Two upright plates in a drone's fuselage hold the tubes on which the wings slide. Design the plate, used at x ±38. In mm, y is aft of the nose tip and z up.

- Wing tubes cross at right angles: 13.9 diameter at y 370.2, z 221.3; 5.8 diameter at y 460.1, z 216.7.
- Worst load: 410 N up or down at the large tube, with one side's rotors at full thrust and the other's off.
- Frames, 3 thick, have inner faces at y 330 and 473 and slots at z 204 to 218.
- A 2 mm deck, top at z 192, has slots for 14 mm feet at y 354 and 461.
- A 2 mm tray at z 210 to 212 has 14 mm tabs at y 395 and 435.
- A 20 x 2 mm bridge lies across at y 404, top at z 231.
- Cables cross at y 390 to 443, z 193 to 202.
- Roof inside: z 236.5 at y 350, 233.5 at y 424, 229 at y 473.
- 300 a year.

The plate has to take the tubes' load to frames and deck, and every neighbour meets it at a slot or a hole. I cut it from 3 mm birch plywood by laser. The two tube seats are then drilled and reamed in a jig, to 13.97 and 5.90 mm, because laser-cut holes would not hold the tubes' pitch closely enough for the wings to slide on.

On the large seat, 410 N / (13.9 x 3 mm) is 9.8 MPa of bearing pressure, counting the 3 mm plate alone. One weak place is the strip above that hole, 5.9 mm high under the sloping top edge. In the plate alone its two shear planes would see 410 / (2 x 5.9 x 3) = 12 MPa, and birch plywood is rated at only about 9.5 MPa in panel shear. So a 3 mm birch plywood doubler is bonded to the inboard face, from y 355 to 385 and from z 213, 1 mm above the tray, up to the top edge. It is drilled and reamed together with the plate. That brings the shear down to 410 / (2 x 5.9 x 6) = 5.8 MPa. The doubler makes the plates a handed pair: the model below is the one at x 38, and the one at x -38 has its doubler on the other face. The plate should still be proof-loaded.

End tabs enter the frames and two feet enter the deck, so the plate locates itself before bonding. An arch from y 380 to 450, up to z 206, lets the cables through with 4 mm above them. The tray's tabs have slots of 14.3 x 2.3 mm, and the bridge drops into an open notch in the top edge.

The part in CadQuery (millimetres):

```python
"""Wing web. One of two side plates that hand the joiners' load to the frames.
Drawn flat: x here is the fuselage's y, y is its z, and the plate's thickness is centred on z = 0.
This is the port one, with its doubler inboard, at -z; the starboard one has it on the other face."""

import cadquery as cq

CUT_PLAY = 0.3
PLY, THICK_PLY = 2, 3
WING_Y, WING_Z, INCIDENCE = 308, 216, 2
# y, z and seat diameter
JOINER = (62, 7.5, 13.97)  # 14 x 12, ground to slide in the spars
REAR_JOINER = (152, 6, 5.9)  # 6 x 4, ground likewise
FRAME_Y = (113.5, 328.5, 474.5, 576.5, 776.5)
DECK_Z = 192
BRIDGE_Z = 231
TAB = 14
POWER_Z = 210
POWER_TABS = (395, 435)
WEB_ARCH = (380, 450, 206)
ANTENNA_Y = 404


def point(place, x=0.0, y=0.0, z=0.0):
    return (place * cq.Location((x, y, z))).toTuple()[0]


WING = cq.Location((0, WING_Y, WING_Z), (1, 0, 0), -INCIDENCE)


def block(x0, x1, y0, y1):
    """A rectangle between its edges, as thick as the plate."""
    return (
        cq.Workplane("XY")
        .center((x0 + x1) / 2, (y0 + y1) / 2)
        .rect(abs(x1 - x0), abs(y1 - y0))
        .extrude(THICK_PLY / 2, both=True)
    )


WEB_SEATS = [(*point(WING, 0, y, z)[1:], d) for y, z, d in (JOINER, REAR_JOINER)]


def mortise(x, y, wide, long):
    """The edges of a laser-cut slot for a tab of that size."""
    return x - (wide + CUT_PLAY) / 2, x + (wide + CUT_PLAY) / 2, y - (long + CUT_PLAY) / 2, y + (long + CUT_PLAY) / 2


WEB_TAB = 204
WEB_FEET = (354, 461)
DOUBLER = (355, 385, 213)  # its ends and its foot, just above the power tray; it reaches up to the web's top edge

y0, y1 = FRAME_Y[1] + THICK_PLY / 2, FRAME_Y[2] - THICK_PLY / 2
plate = (
    cq.Workplane("XY")
    .polyline([(y0, DECK_Z), (y1, DECK_Z), (y1, 223), (ANTENNA_Y + 20, BRIDGE_Z + 1), (y0 + 20, BRIDGE_Z + 4), (y0, BRIDGE_Z)])
    .close()
    .extrude(THICK_PLY / 2, both=True)
    .cut(block(ANTENNA_Y - 10 - CUT_PLAY, ANTENNA_Y + 10 + CUT_PLAY, BRIDGE_Z - PLY, 240))
    .union(block(y0 - THICK_PLY, y1 + THICK_PLY, WEB_TAB, WEB_TAB + TAB))
)
for y in WEB_FEET:
    plate = plate.union(block(y - TAB / 2, y + TAB / 2, DECK_Z - PLY, DECK_Z + 1))
plate = plate.cut(block(*WEB_ARCH[:2], DECK_Z - 10, WEB_ARCH[2]).edges("|Z").fillet(8))  # the wing's leads pass under it
for y in POWER_TABS:
    plate = plate.cut(block(*mortise(y, POWER_Z + PLY / 2, TAB, PLY)))
for y, z, d in WEB_SEATS:
    plate = plate.cut(cq.Workplane("XY").center(y, z).circle(d / 2).extrude(THICK_PLY / 2, both=True))

# thickens the strip above the joiner's seat, and is reamed with it
doubler = plate.intersect(block(*DOUBLER, 240)).translate((0, 0, -THICK_PLY))

result = plate.union(doubler)
```
